- Top or bottom member of a portrait display's frame. It holds the touch glass and shows as a white border.
- Frame outside: 574 mm wide, 25 mm deep. It meets 985 mm side members of the same section at 45 degrees.
- Datum: outer face and rear plane.
- Visible opening: 532 mm wide, so the border is 21 mm.
- Glass: 4 mm thick with 1 mm foam on each face, edge 15 mm from the outer face.
- Rear cover: 1.5 mm sheet, flush in the back, fixed with 2.9 mm screws.
- Corner joints: angle pieces 10 mm thick and 19 mm high, slid inside.
- LCD: its edge lies 16 mm from the outer face, up to 14 mm from the rear plane.
- Load: 150 N on a corner, toward the rear. Public, indoors; 400 a year.

One section can do every job here, which is what an extrusion is for. With the sides, 200 frames need about 620 m a year, enough to justify a die.

From the front, a 1.5 mm lip forms the 21 mm border. Behind it lies a 6 mm groove for glass and foam, closed by a 2 mm ledge. The ledge stays 1.5 mm in front of the LCD, so a push on the glass goes into the frame and not into the panel.

The outer part is a chamber, 10.4 x 19.5 mm, which takes the corner pieces with slight play. The back is recessed 1.5 mm for the cover. Four 2.3 mm holes let screws cut their thread in the 2.5 mm rear wall; near each mitre a 3.2 mm hole lets one pass into the corner piece.

Aluminium 6063 extrudes cleanly at these walls. It is mitred, drilled from behind and powder coated white.

CAD program (OpenSCAD, mm):

```openscad
/* Bezel end. */

$fn = 96;

SCREEN_W = 574;
BORDER = 21;
RIM = 25;
BEZEL_WALL = 1.6;
BEZEL_LIP = 1.5;
BEZEL_BACK = 2.5;
COVER_T = 1.5;
KEY_T = 10;
KEY_PLAY = 0.2;
KEY_SCREW = 30;
SCREW_LINE = BEZEL_WALL + KEY_PLAY + KEY_T / 2;
BEZEL_INNER = 2 * BEZEL_WALL + KEY_T + 2 * KEY_PLAY;
LEDGE_T = 2;                        // the glass bears on this ledge
LEDGE_TIP = 20;
END_SCREWS = [-200, -100, 100, 200];
GLASS_T = 4;
TAPE_T = 1;
GLASS_Z = RIM - BEZEL_LIP - TAPE_T - GLASS_T;
CLEAR = 3.2;                        // clearance holes
PILOT = 2.3;                        // holes for screws that cut their thread
END_KEY_SCREWS = [for (s = [-1, 1]) s * (SCREEN_W / 2 - KEY_SCREW)];
EDGE_R = 0.6;
eps = 0.01;

// Holes square to the back, reaching depth to both sides of it.
module holes(d, spots, depth = 200) {
    for (spot = spots)
        translate(spot)
            cylinder(d = d, h = 2 * depth, center = true);
}

// From the outer face inward, and from the back forward. All behind the lip
module bezel_section() {
    chamber = KEY_T + 2 * KEY_PLAY;
    under_lip = RIM - BEZEL_LIP;

    difference() {
        union() {
            polygon([
                [0, 0], [BEZEL_WALL, 0], [BEZEL_WALL, COVER_T],
                [BEZEL_INNER, COVER_T], [BEZEL_INNER, RIM - EDGE_R],
                [0, RIM - EDGE_R]
            ]);
            // lip, with rounded front edges
            hull() {
                translate([0, under_lip])
                    square([BORDER, BEZEL_LIP - EDGE_R]);
                for (y = [EDGE_R, BORDER - EDGE_R])
                    translate([y, RIM - EDGE_R])
                        circle(EDGE_R);
            }
            // ledge
            translate([BEZEL_INNER - eps, GLASS_Z - TAPE_T - LEDGE_T])
                square([LEDGE_TIP - BEZEL_INNER + eps, LEDGE_T]);
        }
        translate([BEZEL_WALL, COVER_T + BEZEL_BACK])
            square([chamber, under_lip - COVER_T - BEZEL_BACK]);
    }
}

// Plan of the member between its 45 degree mitres, wider than the section
module mitred_plan(length) {
    y0 = -1;
    y1 = BORDER + 1;
    polygon([
        [-length / 2 + y0, y0], [length / 2 - y0, y0],
        [length / 2 - y1, y1], [-length / 2 + y1, y1]
    ]);
}

length = SCREEN_W;
screws = END_SCREWS;
key_screws = END_KEY_SCREWS;

difference() {
    intersection() {
        rotate([90, 0, 90])
            linear_extrude(length + 4, center = true)
                bezel_section();
        translate([0, 0, -1])
            linear_extrude(RIM + 2)
                mitred_plan(length);
    }
    holes(PILOT, [for (x = screws) [x, SCREW_LINE, 0]], depth = RIM / 2);
    holes(CLEAR, [for (x = key_screws) [x, SCREW_LINE, 0]], depth = RIM / 2);
}
```
